This disc turns with a servo motor's shaft and is gripped between two steel plates to hold the axis when power is off. It slides on a hub with twelve straight-sided teeth, 19.5 mm at the root and 22.5 mm at the tip, 2 mm wide at the tip with 20° flanks, and may add at most 0.7° of play. The moving plate in front is 51 mm across with a 16.5 mm bore, the fixed plate behind has a 32 mm bore, and they stand 3.1 mm apart when released; three 4.4 mm posts cross that space on a 45 mm circle. Springs press with 180 to 220 N, and the disc must hold 1.4 N·m at the least, dry, for 20,000 motors a year.

Holding torque is two faces times friction, force and radius. A filled phenolic compound gives a friction of 0.25 to 0.35. At 18 mm mean radius the worst case is 2 × 0.25 × 180 × 0.018 = 1.62 N·m.

To keep that radius, only the band from 32 to 40 mm rubs. The fixed plate's bore sees to it behind. In front, the moving plate reaches much further in, so the disc is relieved by 0.2 mm inside 32 mm. The 40 mm outside clears the posts by 0.3 mm.

The disc is hot-pressed with its spline, then faced to 3 mm, which leaves 0.1 mm of free gap. The spline has 0.05 mm of play a flank, about 0.58° in all. A cone on the front of the teeth leads the disc onto the hub. The strongest grip, 2.8 N·m, puts about 9 MPa on the teeth if all twelve share it.

CAD program (build123d, mm):

```python
"""Friction disc, finished: stock is 0 here. The pressing has stock on both faces, since the disc's thickness sets the air gap.

z = 0 is the front face, toward the moving plate, and z grows toward the fixed plate.
"""

import math
from build123d import *

LINING_T = 3
LINING_D, LINING_BORE, LINING_RELIEF = 40, 32, 0.2
SPLINES, SPLINE_ROOT, SPLINE_TIP, SPLINE_W, SPLINE_FLANK, SPLINE_PLAY = 12, 19.5, 22.5, 2, 20, 0.05
LINING_LEAD = 0.5
PUNCH_LAND = 0.2


def slope(angle):
    return math.tan(math.radians(angle))


def half_section(points):
    """A closed outline of (radius, z) points, to be revolved about z."""
    with BuildSketch(Plane.XZ) as section:
        Polygon(*points, align=None)
    return section.sketch


def bored(profile):
    """The room inside a bore's profile."""
    return half_section([(0, profile[0][1]), *profile, (0, profile[-1][1])])


def spline_outline(play=0):
    """Twelve straight-sided teeth."""
    tip, foot = SPLINE_TIP / 2 + play, SPLINE_ROOT / 2 - 1
    narrow = SPLINE_W / 2 + play * (1 / math.cos(math.radians(SPLINE_FLANK)) - slope(SPLINE_FLANK))
    wide = narrow + (tip - foot) * slope(SPLINE_FLANK)
    with BuildSketch() as outline:
        Circle(SPLINE_ROOT / 2 + play)
        with PolarLocations(0, SPLINES):
            Polygon((foot, -wide), (tip, -narrow), (tip, narrow), (foot, wide), align=None)
        fillet(outline.vertices(), 0.3)
    return outline.sketch


stock = 0

with BuildPart() as disc:
    with BuildSketch(Plane.XY.offset(-stock)):
        Circle(LINING_D / 2)
        add(spline_outline(SPLINE_PLAY), mode=Mode.SUBTRACT)
    extrude(amount=LINING_T + 2 * stock)
    revolve(bored([(LINING_BORE / 2 + stock, -stock), (LINING_BORE / 2 - LINING_RELIEF, LINING_RELIEF)]), Axis.Z, mode=Mode.SUBTRACT)  # only the outer band rubs
    revolve(bored([(SPLINE_TIP / 2 + 2 * PUNCH_LAND, LINING_RELIEF), (SPLINE_ROOT / 2 - PUNCH_LAND, LINING_RELIEF + LINING_LEAD)]), Axis.Z, mode=Mode.SUBTRACT)

result = disc.part
```
